Removable holder that carries a bobbin on the end of a coil winder's spindle.
- Spindle nose: 14.98 mm in diameter, standing 50 mm out of the housing. A flat, 6 mm from the axis, runs from 7 to 33 mm behind its end.
- Bobbins: round bores of 16 to 20 mm, 30 to 60 mm long.
- Two loose cones centre them. Each is 18 mm long with a 4 mm rim of 24 mm, tapering to 14 mm, and has a 10.1 mm bore opening to 12 mm at its back.
- An M10 nut, 8.4 mm high, clamps the stack.
- The wire pulls sideways with up to 100 N anywhere along the bobbin; torque is 4 Nm, in either direction.
- It is fitted and removed at the bench with a small hand tool.

The longest stack is a 60 mm bobbin with a 16 mm bore: 60 mm, plus 15.2 mm of cone at each end, plus the nut, makes 99 mm. The 10 mm shank is 115 mm long. Its M10 thread covers the outer 82 mm, so the nut also reaches the shortest bobbin.

With 100 N at the far end of that bobbin, 75 mm out, the root sees 7.5 Nm, or 76 MPa, and the start of the thread about the same. C45 turned from bar is ample. A 0.8 mm fillet eases the root, and the cone's 12 mm mouth clears it.

The sleeve is 24 mm across, to back the cone. Its 15 mm socket takes 40 mm of the nose and leaves 10 mm free at the housing. Two M6 screws, 12 and 28 mm from the mouth, both land on the flat, so the arbor cannot turn or rock.

The model, in FreeCAD:

```python
"""Arbor."""

import FreeCAD as App
import Part
from FreeCAD import Vector

LEAD_IN = 1
CHAMFER = 0.5
SET_SCREW_D = 6
BEARING_BORE = 15
SLEEVE_D, SLEEVE_L, ARBOR_D, ARBOR_L = 24, 50, 10, 165
SOCKET_L = 40
ARBOR_ROOT_R = 0.8
ARBOR_SCREWS = (12, 28)


def turned(outline):
    """A body of revolution from (diameter, z) corners."""
    points = [Vector(d / 2, 0, z) for d, z in outline]
    face = Part.Face(Part.makePolygon(points + points[:1]))
    return face.revolve(Vector(0, 0, 0), Vector(0, 0, 1), 360)


ARBOR = [
    (0, 0),
    (SLEEVE_D - 2 * LEAD_IN, 0),
    (SLEEVE_D, LEAD_IN),
    (SLEEVE_D, SLEEVE_L - LEAD_IN),
    (SLEEVE_D - 2 * LEAD_IN, SLEEVE_L),
    (ARBOR_D, SLEEVE_L),
    (ARBOR_D, ARBOR_L - LEAD_IN),
    (ARBOR_D - 2 * LEAD_IN, ARBOR_L),
    (0, ARBOR_L),
]

arbor = turned(ARBOR)
root = [
    e for e in arbor.Edges
    if isinstance(e.Curve, Part.Circle)
    and abs(e.Curve.Radius - ARBOR_D / 2) < 1e-6
    and abs(e.Curve.Center.z - SLEEVE_L) < 1e-6
]
arbor = arbor.makeFillet(ARBOR_ROOT_R, root)

socket = Part.makeCylinder(BEARING_BORE / 2, SOCKET_L)
mouth = Part.makeCone(BEARING_BORE / 2 + CHAMFER, BEARING_BORE / 2, CHAMFER)
arbor = arbor.cut(socket.fuse(mouth))

for z in ARBOR_SCREWS:
    arbor = arbor.cut(Part.makeCylinder(SET_SCREW_D / 2, SLEEVE_D, Vector(0, 0, z), Vector(1, 0, 0)))

result = arbor.removeSplitter()
Part.show(result)
```
